- The free-swinging pendulum of a classroom balancing rig. A class has to follow it by eye, so its tip is at least 400 mm from the pivot.
- Datum: pivot axis, on the bar's rear face.
- It is glued to a metal hub, 13.9 mm across and 9 long, that sits flush with the rear face. The hub takes a 6 mm shaft, whose tip is flush with the hub's far end.
- An M3 screw enters the hub from the bar's right side, 4.5 mm from the rear face, and clamps the shaft.
- Behind the bar, the nearest part of a moving cart is 5.5 mm from the rear face.
- Motion: full turns; the pull at the pivot reaches about 3 N.
- Mass: no more than 0.1 kg, since the cart has to throw it.
- Quantity: one a year.

Length and low mass lead to a slim strip of hardwood. I use walnut, 22 x 12 mm, 450 mm from pivot to tip, with a rounded stub of 22 mm beyond the pivot. That is 125 cm³, or about 80 g, and it swings with a period of about 1.1 s.

The router cuts the outline and the hub's pocket in one setting, from the rear face. The pocket is 14 mm across and 9 mm deep, so the glue has a 0.05 mm film all round, and a small chamfer leads the hub in. It leaves 4 mm of wood at each side and 3 mm in front. A 6.5 mm hole goes on through the front, so the shaft cannot bottom on wood. The screw passes a plain 3.4 mm hole from the side, because its thread is in the hub.

The model, in FreeCAD:

```python
"""Pendulum bar. The rear face lies on z = 0 and the tip toward +y."""

import FreeCAD as App
import Part
from FreeCAD import Vector

CLEAR = {3: 3.4, 4: 4.5, 5: 5.5}
LEAD_IN = 0.5
BAR_L = 450
BAR_STUB = 22
BAR_W = 22
BAR_T = 12
BAR_HOLE = 6.5
HUB_D = 14
HUB_L = 9
RIGHT = Vector(1, 0, 0)

half = BAR_W / 2
round_y = half - BAR_STUB
low_left = Vector(-half, round_y, 0)
low_right = Vector(half, round_y, 0)
top_right = Vector(half, BAR_L, 0)
top_left = Vector(-half, BAR_L, 0)

outline = Part.Wire([
    Part.Arc(low_left, Vector(0, -BAR_STUB, 0), low_right).toShape(),
    Part.LineSegment(low_right, top_right).toShape(),
    Part.LineSegment(top_right, top_left).toShape(),
    Part.LineSegment(top_left, low_left).toShape(),
])
bar = Part.Face(outline).extrude(Vector(0, 0, -BAR_T))

bar = bar.cut(Part.makeCylinder(BAR_HOLE / 2, BAR_T + 2, Vector(0, 0, -BAR_T - 1)))
bar = bar.cut(Part.makeCylinder(HUB_D / 2, HUB_L, Vector(0, 0, -HUB_L)))
bar = bar.cut(Part.makeCone(HUB_D / 2, HUB_D / 2 + LEAD_IN, LEAD_IN, Vector(0, 0, -LEAD_IN)))
bar = bar.cut(Part.makeCylinder(CLEAR[3] / 2, BAR_W / 2, Vector(0, 0, -HUB_L / 2), RIGHT))

result = bar.removeSplitter()
Part.show(result)
```
